The patient enters our machine through an arch in its front cover. Behind the cover's edge raw steel would show, so we need a lining.

Datum: the beam axis, and the front cover's outer face. The cover is 5 mm thick. Its opening has 436 mm radius above the axis and draws in gently to a half width of 414 mm at 350 mm below it. From 30 to 160 mm deep stands a steel ring with 443 mm bore radius, narrowing to 424 mm half width at 350 mm below the axis. Doors slide past at 165 mm depth.

Inside, corners of the moving couch come as far as 422 mm from the axis at its height and above; the couch's plate, 255 mm below the axis, comes to 405 mm half width. At the bottom a sill covers the floor of the arch; the lowest part of its top is 435 mm below the axis. Its sides rise to 350 mm below the axis and end at 399 mm half width. Beside them the steel ring leaves a slot from 402 to 424 mm half width, with its floor 439 mm below the axis and its lower corners rounded to 8 mm radius. Wipe-clean and flame retardant, please.

Between couch corners at 422 mm and steel at 443 mm there are 21 mm, so the lining must be thin and hug the steel. I use a 4 mm thermoformed sheet of flame-retardant ABS, painted like the cover.

At the front its inner face matches the cover's opening, 436 mm, so no step meets the patient's arm. The sheet's front edge then lies behind the cover, where it is glued.

Going in, it narrows by 3°, which lets it leave its form. At the rear the radius is 428 mm: still about 6 mm clear of the couch's corners, and lower down about 11 mm clear of its plate. Outside, the gap to the steel ring grows from about 4 to 11 mm, so the liner slides into it, together with the cover, without touching.

It ends 160 mm deep, 5 mm before the doors. Below, it follows the drawn-in opening and is cut off 435 mm under the axis, level with the lowest part of the sill's top, so its cut ends stay out of sight beside the sill's raised sides. There they stand in the steel ring's slot, 2.3 mm clear of it at the closest, which is at the rear, by the slot's rounded inner corner.

The part in build123d (millimetres):

```python
"""Arch liner. x runs inward from the front cover's outer face, y across and z up from the floor; the beam axis lies at y = 0, z = AXIS_Z."""

from math import radians, tan
from build123d import *

AXIS_Z = 940  # height of the beam axis above the floor
COVER_WALL, SHELL_WALL, BOND = 5, 4, 0.1  # walls and the glue line
ARCH_R, ARCH_NECK, ARCH_NECK_Z, ARCH_DEPTH, ARCH_DRAFT = 436, 414, 590, 160, 3
SILL_LOW = 505


def slab(x0, x1, y0, y1, z0, z1):
    return Solid.make_box(abs(x1 - x0), abs(y1 - y0), abs(z1 - z0), Plane((min(x0, x1), min(y0, y1), min(z0, z1))))


def formed(skin, wall, *trim):
    """The sheet that lies between a skin and the same skin one wall further in, trimmed to a box."""
    add(skin(0) & slab(*trim))
    add(skin(wall), mode=Mode.SUBTRACT)


def keyhole(inset, x):
    """The arch's outline at x: round above, drawn in a little below, and open to the floor."""
    r, neck = ARCH_R - inset, ARCH_NECK - inset
    with BuildSketch(Plane.YZ.offset(x)) as arch:
        with BuildLine():
            crown = ThreePointArc((-r, AXIS_Z), (0, AXIS_Z + r), (r, AXIS_Z))
            TangentArc((r, AXIS_Z), (neck, ARCH_NECK_Z), tangent=crown % 1)
            TangentArc((-r, AXIS_Z), (-neck, ARCH_NECK_Z), tangent=crown % 1)
            Polyline((neck, ARCH_NECK_Z), (neck, inset), (-neck, inset), (-neck, ARCH_NECK_Z))
        make_face()
    return arch.sketch.face()


def arch_skin(wall):
    ring = lambda x: keyhole(wall - SHELL_WALL + (x - COVER_WALL) * tan(radians(ARCH_DRAFT)), x)
    with BuildPart() as skin:
        loft([ring(-25), ring(ARCH_DEPTH + 15)], ruled=True)
    return skin.part


with BuildPart() as liner:
    formed(arch_skin, SHELL_WALL, COVER_WALL + BOND, ARCH_DEPTH, -600, 600, SILL_LOW, 1500)

result = liner.part
```
